On a belt conveyor's stand, the side rail lies on top of the frame's upper beam. Both are slotted aluminium profiles, 50 mm high, with their outer faces flush. Four equal pieces, two on each side, must keep rail and beam together.

From the line where the two meet, slots run lengthwise at 12.5 and 37.5 mm above and below. They are 6 mm wide and 6.5 mm deep. M5 slot nuts fit them, and their threads end 4.7 mm below the face.

The weight rests on the beam directly. What is left is the belt's pull along the rail, 222 N at most, shared by the four. Dry indoor use. 480 a year.

With only 56 N on each piece, the screws settle the thickness, not the load. An M5 × 10 screw through a 4 mm plate reaches 6 mm into the profile. That is right through the nut, which ends at 4.7 mm, and 0.5 mm short of the slot's floor. Through 3 mm it would hit the floor before it clamped.

So it is a flat plate of 5052-H32, 50 × 100 × 4 mm, cut by laser, tumbled and anodised like the profiles. It covers all four slots.

Eight 5.5 mm holes stand in two columns 35 mm apart, four screws in the rail and four in the beam. The two columns stop the plate from turning about a single line of screws. It is the same either way up, so it cannot be fitted wrongly.

CAD program (build123d, mm):

```python
"""Joining plate."""

from functools import cache
from build123d import *

CLEAR = {2.5: 2.9, 3: 3.4, 4: 4.5, 5: 5.5, 6: 6.6, 8: 9}  # ISO 273, medium
UP = (Align.CENTER, Align.CENTER, Align.MIN)
CUT = Mode.SUBTRACT
Z = Vector(0, 0, 1)


def disc(d, z0, z1, mode=Mode.ADD, at=((0, 0),)):
    with Locations(*[(x, y, min(z0, z1)) for x, y in at]):
        Cylinder(d / 2, abs(z1 - z0), align=UP, mode=mode)


def outline_of(*points):
    """A flat outline from (x, y), or (x, y, corner radius)."""
    with BuildSketch() as flat:
        with BuildLine():
            Polyline(*[p[:2] for p in points], close=True)
        make_face()
        for x, y, r in (p for p in points if len(p) == 3):
            fillet(flat.vertices().sort_by_distance((x, y, 0))[0], r)
    return flat.sketch


def rounded(a, b, r, x=0, y=0):
    return outline_of((x - a / 2, y - b / 2, r), (x + a / 2, y - b / 2, r), (x + a / 2, y + b / 2, r), (x - a / 2, y + b / 2, r))


def raised(sketch, z0, z1, mode=Mode.ADD):
    extrude(Pos(0, 0, z0) * sketch, z1 - z0, dir=Z, mode=mode)


CELL = 25
JOIN_PLATE = (50, 100, 4)
JOIN_HOLES = [(side * 17.5, (k - 1.5) * CELL) for side in (-1, 1) for k in range(4)]


@cache
def make_joining_plate():
    with BuildPart() as plate:
        raised(rounded(*JOIN_PLATE[:2], 2), 0, JOIN_PLATE[2])
        disc(CLEAR[5], 0, JOIN_PLATE[2], CUT, JOIN_HOLES)
    return plate.part


result = make_joining_plate()
```
